The camera lift of a sewer crawler is a housing open at the bottom, and this part closes it and fixes it to the deck. From the middle axle's centre (x forward, z up), the deck is at z = 48 and the housing's underside at z = 52, 60 mm wide from x = -187; the deck ends at x = 189. The housing's opening runs from x = -172 to 157, with y = ±18 as far as x = -60 and ±15 ahead of that. M4 screws go down into the deck at x = 181, 103, 23 and -33, y = ±26.5, and two 5 mm pins at x = -161, y = ±26.5 locate the lift as it slides back. A motor driver board, 78 x 27 mm with its centre at x = 102 and two holes, 35 mm behind it at y = -9.5 and 35 mm ahead at y = 9.5, must be mounted inside and shed its heat; the inside holds gas at 0.7 bar, and 150 are made a year.

Deck and housing leave exactly 4 mm, so the body is a 4 mm plate, 373 x 60 mm, milled from 6061. An O-ring groove for 1.5 mm cord runs round the opening.

Ten M3 screws hold the plate to the housing. They are countersunk from below, since anything proud would keep the lift off the deck. Counted out to the groove's outer edge, the gas pushes with 0.07 x 335 x 42 = 985 N, or 98 N a screw. The deck screws pass through the plate outside the seal, so they open no leak.

Four millimetres can't hold a blind M3 thread for the board. Under the board I leave a pad of 84 x 29 mm standing 5 mm higher. The threads end inside its 9 mm, and the raised metal takes the driver's heat and passes it on to the deck.

The 5 mm pins are pressed into the plate, so they travel with the lift as it slides. The sealing face is milled first.

The part in CadQuery (millimetres):

```python
"""Sole plate."""

import math
import cadquery as cq

SIDES = (1, -1)
PRESS = 0.02
FRONT = 189
DECK = 48
DRIVE_HOLES = [(-35, -9.5), (35, 9.5)]
SOLE_TOP = 52
BASE_REAR = -187
BASE_HALF = 30
FOOT_Y = 26.5
FOOT_SCREWS = [(x, FOOT_Y * s) for s in SIDES for x in (181, 103, 23, -33)]
FOOT_PINS = [(-161, FOOT_Y * s) for s in SIDES]
SOLE_SCREWS = [*[(x, 25.5 * s) for s in SIDES for x in (-140, -50, 50, 140)], (-181, 0), (172, 0)]
ROOM_REAR = -172
ROOM_FRONT = 157
ROOM_HALF = 18
LIFT_BOARD_X = 102
SOLE_PAD = 57
PITCH = {2: 0.4, 2.5: 0.45, 3: 0.5, 4: 0.7, 5: 0.8, 6: 1, 8: 1.25, 10: 1.5, 12: 1.75, 14: 1.5, 16: 1.5, 20: 1.5}
CLEARANCE = {2: 2.4, 2.5: 2.9, 3: 3.4, 4: 4.5, 5: 5.5, 6: 6.6, 8: 9}
GROOVE = {1.2: (1.65, 0.9), 1.5: (2, 1.15), 2: (2.7, 1.5)}  # O-ring cord: width and depth of its groove


def pad(x0, x1, half, r, z0, z1):
    """A plate from x0 to x1 and z0 to z1, centred on y, with rounded corners."""
    return (
        cq.Workplane("XY", origin=((x0 + x1) / 2, 0, z0))
        .rect(x1 - x0, 2 * half)
        .extrude(z1 - z0)
        .edges("|Z")
        .fillet(r)
    )


def room(by, depth):
    """The base room's outline, grown and sunk into the top of the sole."""
    return pad(ROOM_REAR - by, ROOM_FRONT + by, ROOM_HALF + by, 8.5 + by, SOLE_TOP - depth, SOLE_TOP)


def thread_depth(m, grip):
    return math.ceil(2 * (grip + 1.5 * PITCH[m])) / 2


def tapped(m, grip):
    """A blind thread for a screw that enters so far, with its tap drill below."""
    thread, core = thread_depth(m, grip), (m - PITCH[m]) / 2
    deep = thread + 2 * PITCH[m]
    return (
        cq.Workplane("XZ")
        .polyline([(0, 0), (m / 2, 0), (m / 2, -thread), (core, -thread), (core, -deep), (0, -deep - 0.6 * core)])
        .close()
        .revolve(360, (0, 0), (0, 1))
    )


sole = pad(BASE_REAR, FRONT - 3, BASE_HALF, 1, DECK, SOLE_TOP)
sole = sole.union(pad(LIFT_BOARD_X - 42, LIFT_BOARD_X + 42, 14.5, 3, SOLE_TOP, SOLE_PAD))  # heat pad

# An O-ring groove round the base room
wide, deep = GROOVE[1.5]
sole = sole.cut(room(1 + wide, deep).cut(room(1, deep)))

sole = (
    sole.faces(">Z")
    .workplane(origin=(0, 0, SOLE_PAD))
    .pushPoints(FOOT_SCREWS)
    .hole(CLEARANCE[4])
    .faces(">Z")
    .workplane(origin=(0, 0, SOLE_PAD))
    .pushPoints(FOOT_PINS)
    .hole(5 - PRESS)
    .faces("<Z")
    .workplane(origin=(0, 0, DECK))
    .pushPoints(SOLE_SCREWS)
    .cskHole(CLEARANCE[3], 2 * 1.12 * 3, 90)
)

for x, y in DRIVE_HOLES:
    sole = sole.cut(tapped(3, 5.4).translate((LIFT_BOARD_X + x, y, SOLE_PAD)))

result = sole
```
